The handle of a juice press needs its long straight member, between the lever and the rubber grip. Distances run along the lever from its hinge.

The inner end sits in a plastic socket of 20.2 mm bore, floor at 100.5 mm, 18 mm deep. It then passes through a 20.5 mm hole in a steel wall whose front face is at 148 mm. The grip has a 19 mm bore that must stretch on tightly, and its closed end's inner face is at 330 mm. A 4.1 mm hole comes up through the socket's underside at 110 mm, for holding the tube against turning and pulling out.

A strong user pushes down with 200 N at 280 mm, and the member may not stay bent. The bare length in front of the wall is the part of the press that people look at and touch with wet, juicy hands. The whole press is short of mass to spare. Quantity: 30,000 a year.

The worst section is at the wall's front face: 200 N × 132 mm = 26.4 N m. A tube of 20 mm diameter and 1 mm wall has a section modulus of 270 mm³, so the stress is 98 MPa. Stainless 304 yields at about 205, which leaves a factor of two. A solid bar would be stronger than needed and weigh over five times as much as the tube's 108 g.

Stainless also needs no coating that would wear under the hand. I take stock tube, saw it to 229 mm, drill it and polish it, which also breaks the edges. It runs from 101 mm, half a millimetre off the socket's floor, to the grip's closed end.

One 4.1 mm hole, 9 mm from the inner end and through the lower wall only, matches the socket's hole for a 4 mm blind rivet. There the tube is inside the socket, well away from the highest bending.

CAD program (CadQuery, mm):

```python
"""Handle tube, along z from its inner end, which lies 101 mm from the hinge; +x is its lower side."""

import cadquery as cq

TUBE_D = 20
TUBE_X, TUBE_WALL, TUBE_L, TUBE_RIVET_X = 101, 1, 229, 110
RIVET_D = 4
TUBE_RIVET_HOLE = 4.1

tube = (
    cq.Workplane("XY")
    .circle(TUBE_D / 2)
    .circle(TUBE_D / 2 - TUBE_WALL)
    .extrude(TUBE_L)
)
rivet_hole = (
    cq.Workplane("YZ", origin=(TUBE_D / 2, 0, TUBE_RIVET_X - TUBE_X))
    .circle(TUBE_RIVET_HOLE / 2)
    .extrude(-RIVET_D)
)

result = tube.cut(rivet_hole)
```
